The upper fore leg of a walking toy horse rocks through 38 degrees on a 3.6 mm post, and this is its inner cheek. Measure from the post's axis with the top arm upright, and z outward from the middle of the leg's links. A link 2 mm thick turns on the same post. A second, also 2 mm thick with a 2.9 mm eye, hangs 8.4 mm ahead and 0.3 mm below. The driving link has a 3.8 mm eye at (0, 10.3), between z 2.5 and 4.0, and pushes with about 1 N. A headed pin, its six-sided shank 1.94 mm over the corners and 2.9 mm long, keeps it on. The outer cheek closes at z 0 and ends at 2.35, with a 1.8 mm hole for the second link's joint and a 3.75 mm hole at the top. The post's shoulder stands at z -2.5. One per horse, 100,000 a year.

The links run between two cheeks, so this half carries the journals for the second link and the driving link, and the outer one closes over it. One ABS moulding then has everything standing along the mould's pull.

The plate is 2.35 mm thick, which leaves 0.15 mm to the post's shoulder. Where the links swing it is cut back to a 1.2 mm floor at z -1.15, so a 2 mm link has 0.15 mm on each side.

The second link turns on a 2.7 mm journal. Its tip is a six-sided peg, 0.14 mm over the outer cheek's hole, and the corners crush as it goes in.

At the top a 3.6 mm post passes right through the outer cheek and ends at z 4.15, just beyond the driving link. It is hollow: the first 2.9 mm grips the pin, and the rest is cored from the inner face. The pivot bore is 3.8 mm, 0.2 mm over its post.

CAD program (FreeCAD, mm):

```python
"""Shoulder inner right.

Drawn as the left one and mirrored at the end: in the result z runs inward, against the brief's z, and the journals point to -z. x runs toward the tail.
"""

import math
import FreeCAD as App
import Part
from FreeCAD import Vector

WALL = 1.2
FIT_DRAFT = 0.6
FIRM = 0.14  # a peg's crush lands are this much over its hole where it keeps moving pieces on: still tight with peg and hole each 0.05 off
LAND = 6  # degrees of the round that each land keeps
PLAY = 0.2  # an eye is this much over its journal
END_PLAY = 0.15
LEAD_IN = 0.3
JOURNAL = 3.6
LEG_PEG = 2.7
PEG_HOLE = 1.8
TOP_ARM = 10.3
SIDE_ARM = 8.4
ARM_ANGLE = 92
LEG_LINK_T = 2
UPPER_LINK_T = 1.5
LEG_GAP = LEG_LINK_T / 2 + END_PLAY
LEG_HALF = LEG_GAP + WALL
CRANK_FACE = 13.1  # from the horse's middle to the outer cheek's outer face
UPPER_Z = CRANK_FACE + END_PLAY + UPPER_LINK_T / 2
LEG_Z = CRANK_FACE - LEG_HALF
TOP_PIN_Z = UPPER_Z + UPPER_LINK_T / 2 + END_PLAY
EYE = 5.6
PIN_LENGTH = 2.9
SHOULDER = [(2.9, 10.5), (1.6, 12.8), (-1.4, 13.1), (-5, 11.6), (-8.2, 8.6), (-10.3, 4.6), (-11.1, 0.8), (-10.4, -1.8), (-8.2, -2.8), (-5.8, -2.2), (-3.4, -2.3), (-1, -3), (1.7, -2.6), (3, -0.3), (2.4, 2.4), (1.7, 5.2), (2.3, 8)]
LEG_EDGE = 0.7


def polar(radius, angle):
    return complex(radius * math.cos(math.radians(angle)), radius * math.sin(math.radians(angle)))


def vector(point, z=0):
    return Vector(point.real, point.imag, z)


def normals(run):
    """Unit vectors to the left of a closed run of points."""
    ways = [1 / (b - a).conjugate() for a, b in zip(run, run[1:] + run[:1])]
    return [1j * (a + b) / abs(a + b) for a, b in zip(ways[-1:] + ways, ways)]


def spans(points, inset=0, z=0):
    """Control points of each span of a smooth anticlockwise outline, set in by inset, at height z."""
    run = [complex(*p) for p in points]
    knots = [(p + inset * n, -1j * n) for p, n in zip(run, normals(run))]
    return [[vector(p, z) for p in (a, a + u * abs(b - a) * 0.34, b - v * abs(b - a) * 0.34, b)] for (a, u), (b, v) in zip(knots, knots[1:] + knots[:1])]


def cap(outline):
    edges = []
    for span in outline:
        curve = Part.BezierCurve()
        curve.setPoles(span)
        edges.append(curve.toShape())
    return Part.Face(Part.Wire(edges))


def wall_through(*outlines):
    faces = []
    for net in zip(*outlines):
        surface = Part.BezierSurface()
        surface.increase(3, 3)
        for i, row in enumerate(net, 1):
            for j, pole in enumerate(row, 1):
                surface.setPole(i, j, pole)
        faces.append(surface.toShape())
    return faces


def pillow(points, height, edge, lean=0.07):
    """A drafted solid on an outline, rounding over into its top."""
    profile = ((0, 0), (lean, 0.8), (lean + 0.05 * edge, 0.97), (edge, 1))
    outlines = [spans(points, inset, rise * height) for inset, rise in profile]
    return Part.makeSolid(Part.Shell([cap(outlines[0]), *wall_through(*outlines), cap(outlines[-1])]))


def prism(face, z0, z1):
    return face.translated(Vector(0, 0, z0)).extrude(Vector(0, 0, z1 - z0))


def turned(at, *steps):
    """A round feature along z through (diameter, z) steps."""
    outline = [Vector(0, 0, steps[0][1]), *(Vector(d / 2, 0, z) for d, z in steps), Vector(0, 0, steps[-1][1])]
    face = Part.Face(Part.makePolygon(outline + outline[:1]))
    return face.revolve(Vector(0, 0, 0), Vector(0, 0, 1), 360).translated(vector(at))


def tip(d, z0, z1, lead=LEAD_IN):
    """Steps of a peg from z0 that ends at z1 with a lead-in."""
    return (d, z0), (d, z1 - math.copysign(lead, z1 - z0)), (d - 1.2 * lead, z1)


def mouth(d, z0, z1, lead=0.15):
    """Steps of a hole that opens at z0 with a lead-in."""
    return (d + 2 * lead, z0), (d, z0 + math.copysign(lead, z1 - z0)), (d, z1)


def spigot(d, z0, z1, lead=0.2):
    """Steps of a long peg along the mould's pull: d at its middle, drafted, with a lead-in at z1."""
    more = abs(z1 - z0) * math.tan(math.radians(FIT_DRAFT))
    return (d + more, z0), (d - more, z1 - math.copysign(lead, z1 - z0)), (d - more - 1.2 * lead, z1)


def hexagon(flats):
    corners = [vector(polar(flats / math.sqrt(3), 60 * k)) for k in range(6)]
    return Part.Face(Part.makePolygon(corners + corners[:1]))


def peg(at, hole, z0, z1, tight):
    """A peg with six flats: the narrow lands between them crush in the round hole, which spares its wall."""
    flats = (hole + tight) * math.cos(math.radians(30 - LAND / 2))
    post = turned(0, *tip(hole + tight, z0, z1, 0.25))
    return post.common(prism(hexagon(flats), min(z0, z1) - 1, max(z0, z1) + 1)).translated(vector(at))


def pin_hole(at, top, bottom):
    """Grips a pin from the top; the rest is cored from below."""
    return turned(at, *mouth(PEG_HOLE, top, top - PIN_LENGTH), *cone(PEG_HOLE, top - PIN_LENGTH, bottom, -FIT_DRAFT)[1:])


def cone(d, z0, z1, draft):
    """Steps of a drafted round, d across at z0, that narrows toward z1."""
    return (d, z0), (d - 2 * abs(z1 - z0) * math.tan(math.radians(draft)), z1)


def side_arm():
    return polar(SIDE_ARM, 90 + ARM_ANGLE)


def top_arm():
    return polar(TOP_ARM, 90)


def link_room(z0, z1):
    """Where the two 2 mm links swing."""
    r = EYE / 2 + 0.6
    side = side_arm()
    y = 2
    half = math.sqrt(r**2 - y**2)
    side_half = math.sqrt(r**2 - (y - side.imag) ** 2)
    start = Vector(0, r, 0)
    a = Vector(-half, y, 0)
    b = Vector(side.real + side_half, y, 0)
    c = Vector(side.real - side_half, y, 0)
    edges = [
        Part.Arc(start, vector(polar(r, 110)), a).toShape(),
        Part.LineSegment(a, b).toShape(),
        Part.Arc(b, vector(side + 1j * r), c).toShape(),
    ]
    rest = [c, Vector(-15, y, 0), Vector(-15, -9, 0), Vector(15, -9, 0), Vector(15, y, 0), Vector(6, y, 0), Vector(6, r, 0), start]
    edges += [Part.LineSegment(p, q).toShape() for p, q in zip(rest, rest[1:])]
    return prism(Part.Face(Part.Wire(edges)), z0, z1)


def link_peg(at, top):
    """The second link's journal, whose tip is pressed into the outer cheek."""
    return turned(at, (LEG_PEG, -LEG_GAP - 0.1), (LEG_PEG, LEG_GAP)).fuse(peg(at, PEG_HOLE, LEG_GAP, top, FIRM))


def bore(at, d):
    return turned(at, (d, -12), (d, 12))


def make_shoulder_inner_left():
    plate = pillow(SHOULDER, LEG_HALF, LEG_EDGE).mirror(Vector(0, 0, 0), Vector(0, 0, 1))
    plate = plate.cut(link_room(-LEG_GAP, 1)).cut(bore(0, JOURNAL + PLAY))
    plate = plate.fuse(link_peg(side_arm(), LEG_HALF)).removeSplitter()
    end = TOP_PIN_Z - LEG_Z
    plate = plate.fuse(turned(top_arm(), *spigot(JOURNAL, -0.1, end))).removeSplitter()
    return plate.cut(pin_hole(top_arm(), end, -LEG_HALF)).removeSplitter()


piece = make_shoulder_inner_left()

result = piece.mirror(Vector(0, 0, 0), Vector(0, 0, 1))
Part.show(result)
```
